This plate is the deck of a small racing quadcopter: it clamps four arms from above and carries the circuit boards. From its centre, with x aft, M3 screws pass up into roof posts at (±27.5, ±10) mm. M3 screws from below end in it at (±15, ±4), and must stay under its top face, because a circuit board hangs 2.4 mm above. Four more M3 screws, at (±10, ±10), enter from below and stand up as studs for the boards. At full thrust each arm pushes up with 115 N near its post and pulls down with 99 N at its inner screw. Battery leads run aft over the tail, 4 mm either side of the middle, and the pilot may want to tie them down. Mass matters more than crash strength, and carbon laminate is not stocked. 1,500 a year.

The plate needs threads in thin, light sheet. I mill it from 3 mm phenolic laminate, which has about half the density of aluminium. Phenolic holds threads badly, so eight steel press nuts sit in 6.6 mm counterbores.

The four board nuts are sunk 1.5 mm, flush with the deck. The four inner nuts are sunk 2 mm, so nut and screw end 0.5 mm below it. That leaves 1 mm of laminate under each inner nut. The 99 N pull shears it at 99 / (π x 6.3 x 1) = 5 MPa.

The outline is 74 mm long and about 40 mm wide, with rounded corners. A 14 x 6 mm window in the middle saves mass. Two 6 x 2 mm slots near the tail take a tie for the battery leads. The upper edge has a 0.4 mm chamfer. In a hard crash this plate is likely to crack.

The model, in FreeCAD:

```python
"""Main plate."""

import math

import FreeCAD as App
import Part
from FreeCAD import Vector

POST_X, POST_Y = 27.5, 10  # standoffs, on the arms' centre lines
ROOT_X, ROOT_Y = 15, 4  # inner arm screws
STACK = 10  # 20 x 20 board pattern
MAIN_T = 3
M3_CLEAR = 3.2
MAIN_EDGE = [(41, 0, 0), (41, 9, 7), (35, 15, 7), (22, 17, 12), (11, 20.5, 10), (0, 18, 25), (-11, 20.5, 10), (-22, 16.5, 12), (-33, 15, 5), (-33, 0, 0)]
MAIN_WINDOW = (14, 6, 2.5)
TAIL_SLOT, TAIL_SLOT_AT = (6, 2), (35.3, 5.5)
NUT_SHANK = 4.2
NUT_H = 1.5
NUT_SEAT = 6.6
ROOT_NUT_DEPTH = 2
PLATE_CHAMFER = 0.4
QUARTERS = [(-1, -1), (-1, 1), (1, 1), (1, -1)]  # front left, front right, rear right, rear left


def four(x, y):
    return [(sx * x, sy * y) for sx, sy in QUARTERS]


def both_sides(half):
    """Corners from one end of the x axis to the other, and back on the other side."""
    return half + [(x, -y, r) for x, y, r in reversed(half) if y]


def outline(corners):
    """A polygon of corners (x, y, radius)."""
    points = [Vector(x, y, 0) for x, y, _ in corners]
    arcs = []
    for i, (_, _, r) in enumerate(corners):
        p = points[i]
        if not r:
            arcs.append((p, None, p))
            continue
        u = (points[i - 1] - p).normalize()
        v = (points[(i + 1) % len(points)] - p).normalize()
        half_angle = u.getAngle(v) / 2
        setback = r / math.tan(half_angle)
        middle = (u + v).normalize() * (r / math.sin(half_angle) - r)
        arcs.append((p + u * setback, p + middle, p + v * setback))
    edges = []
    for i, (start, middle, end) in enumerate(arcs):
        edges.append(Part.LineSegment(arcs[i - 1][2], start).toShape())
        if middle is not None:
            edges.append(Part.Arc(start, middle, end).toShape())
    return Part.Face(Part.Wire(edges))


def slot(length, width, x, y):
    """A slot along x, centred on (x, y)."""
    r = width / 2
    a = length / 2 - r
    return Part.Face(Part.Wire([
        Part.LineSegment(Vector(x - a, y - r, 0), Vector(x + a, y - r, 0)).toShape(),
        Part.Arc(Vector(x + a, y - r, 0), Vector(x + a + r, y, 0), Vector(x + a, y + r, 0)).toShape(),
        Part.LineSegment(Vector(x + a, y + r, 0), Vector(x - a, y + r, 0)).toShape(),
        Part.Arc(Vector(x - a, y + r, 0), Vector(x - a - r, y, 0), Vector(x - a, y - r, 0)).toShape(),
    ]))


NUT_SEATS = [(four(ROOT_X, ROOT_Y), ROOT_NUT_DEPTH), (four(STACK, STACK), NUT_H)]

up = Vector(0, 0, MAIN_T)
plate = outline(both_sides(MAIN_EDGE)).extrude(up).removeSplitter()
plate = plate.makeChamfer(PLATE_CHAMFER, [e for e in plate.Edges if e.CenterOfMass.z > MAIN_T - 0.01])

length, width, radius = MAIN_WINDOW
cuts = [outline([(x, y, radius) for x, y in four(length / 2, width / 2)]).extrude(up)]
for side in (-1, 1):
    cuts.append(slot(*TAIL_SLOT, TAIL_SLOT_AT[0], side * TAIL_SLOT_AT[1]).extrude(up))
for x, y in four(POST_X, POST_Y):
    cuts.append(Part.makeCylinder(M3_CLEAR / 2, MAIN_T, Vector(x, y, 0)))
for places, depth in NUT_SEATS:
    for x, y in places:
        cuts.append(Part.makeCylinder(NUT_SHANK / 2, MAIN_T, Vector(x, y, 0)))
        cuts.append(Part.makeCylinder(NUT_SEAT / 2, depth, Vector(x, y, MAIN_T - depth)))

result = plate.cut(cuts).removeSplitter()
Part.show(result)
```
